Track rollers turn on fixed axles, and this part holds an axle's end under the frame. From the axle's axis, the frame's face is 38 mm up, with two M14 threads 100 mm apart along the track. The axle's end is 32 mm in diameter and reaches 42 mm beyond the roller's face; an 8 mm pin through it, 28 mm from that face, stops it from turning. An O-ring on the axle's end keeps the roller's oil out of the bore. A floating seal needs a pocket 65 mm in diameter and 10 mm deep, opening toward the roller with a 1 mm gap. Other pieces under the frame leave 136 mm along the track. On a kerb one end takes 24 kN upward; turns add side load, in mud and stones. The base has 34, two of them upside down on top of the frame, so 3,400 are needed a year.

At 3,400 a year a forging die pays, and a forging needs far less milling than a block. I choose C45, drop-forged and then milled on the faces, bore, pocket and seat.

The kerb load presses the collar against the frame, so the two M14 screws mainly hold it against side loads. The body is 40 mm wide. Behind the 10 mm pocket that leaves 30 mm of bore, and 24 kN on 32 × 30 mm is 25 MPa.

A round boss of 38 mm radius surrounds the pocket. With the 5° forging draft its wall is thinnest at the open face, somewhat under 4 mm. Two ears make the collar 128 mm long, inside the room given. They are 22 mm thick under the screw heads, where 23 mm spot faces give a flat seat on the rough forging. The bore and pocket have a 0.5 mm lead-in for the O-ring and the seal's rubber.

The model, in build123d:

```python
"""Collar."""

from math import radians, tan
from build123d import *

SIDES = (-1, 1)
CLEARANCE = {6: 6.6, 8: 9, 10: 11, 12: 13.5, 14: 15.5, 16: 17.5, 20: 22}
FORGE_DRAFT = 5
ROLLER_L = 152
AXLE_END_D = 32
BEARING_D = 44
SEAL_D = 21
SEAL_POCKET = 10
SEAL_GAP = 1
COLLAR_L, COLLAR_W, COLLAR_FACE, COLLAR_EAR, COLLAR_R, COLLAR_BOLTS, COLLAR_BOLT = 128, 40, 38, 22, 38, 100, 14
COLLAR_Y = (ROLLER_L + COLLAR_W) / 2 + SEAL_GAP
COLLAR_SPOT, COLLAR_SPOT_D, BORE_LEAD_IN = 2, 23, 0.5
AXLE_PIN = 8
AXLE_PIN_Y = 104


def oblong(x0, x1, y0, y1):
    return [(x0, y0), (x1, y0), (x1, y1), (x0, y1)]


def turned(profile):
    """A body of revolution about z from (radius, z) corners; a third number rounds the corner."""
    with BuildPart() as part:
        with BuildSketch(Plane.XZ) as sketch:
            Polygon(*[corner[:2] for corner in profile], align=None)
            for r, z, blend in (corner for corner in profile if len(corner) == 3):
                fillet(sketch.vertices().sort_by_distance((r, z))[0], blend)
        revolve(sketch.sketch, Axis.Z)
    return part.part


def bore(at, direction, d, depth, point=False):
    """A hole to subtract, with a drill's point if it is blind."""
    return Plane(at, z_dir=direction) * turned([(0, 0), (d / 2, 0), (d / 2, depth), (0, depth + point * d / 2 / tan(radians(70)))])


def collar_forging(stock=0):
    """The seat looks toward +y, and has 2.5 to mill off at the parting, but 0.75 at the finished faces, because of the draft. stock: for milling both faces."""
    half, ear = COLLAR_L / 2, COLLAR_FACE - COLLAR_EAR - COLLAR_SPOT
    with BuildPart() as forging:
        with BuildSketch() as sketch:
            Polygon(*oblong(-half, half, ear, COLLAR_FACE + 2.5), align=None)
            Polygon(*oblong(-COLLAR_R, COLLAR_R, 0, ear), align=None)
            Circle(COLLAR_R)
            fillet([v for v in sketch.vertices() if v.Y > 1], 3.5)
        for way in SIDES:
            extrude(sketch.sketch, amount=way * (COLLAR_W / 2 + stock), taper=FORGE_DRAFT)
    return forging.part


def axle_bore(width, end_d, seat_d):
    """Through a block of this width, with the pocket of the seal's fixed half at -z; both have a lead-in."""
    r, pocket, face, floor = end_d / 2, (seat_d + SEAL_D) / 2, -width / 2, SEAL_POCKET - width / 2
    return turned([(0, face), (pocket + BORE_LEAD_IN, face), (pocket, face + BORE_LEAD_IN), (pocket, floor), (r + BORE_LEAD_IN, floor), (r, floor + BORE_LEAD_IN), (r, -face), (0, -face)])


with BuildPart() as collar:
    add(collar_forging())
    split(bisect_by=Plane.XZ.offset(-COLLAR_FACE), keep=Keep.TOP)
    add(axle_bore(COLLAR_W, AXLE_END_D, BEARING_D), mode=Mode.SUBTRACT)
    add(bore((0, COLLAR_FACE, AXLE_PIN_Y - COLLAR_Y), (0, -1, 0), AXLE_PIN, COLLAR_FACE + COLLAR_R), mode=Mode.SUBTRACT)
    for s in SIDES:
        add(bore((s * COLLAR_BOLTS / 2, COLLAR_FACE, 0), (0, -1, 0), CLEARANCE[COLLAR_BOLT], COLLAR_EAR), mode=Mode.SUBTRACT)
        add(bore((s * COLLAR_BOLTS / 2, COLLAR_FACE - COLLAR_EAR, 0), (0, -1, 0), COLLAR_SPOT_D, COLLAR_FACE), mode=Mode.SUBTRACT)

result = collar.part
```
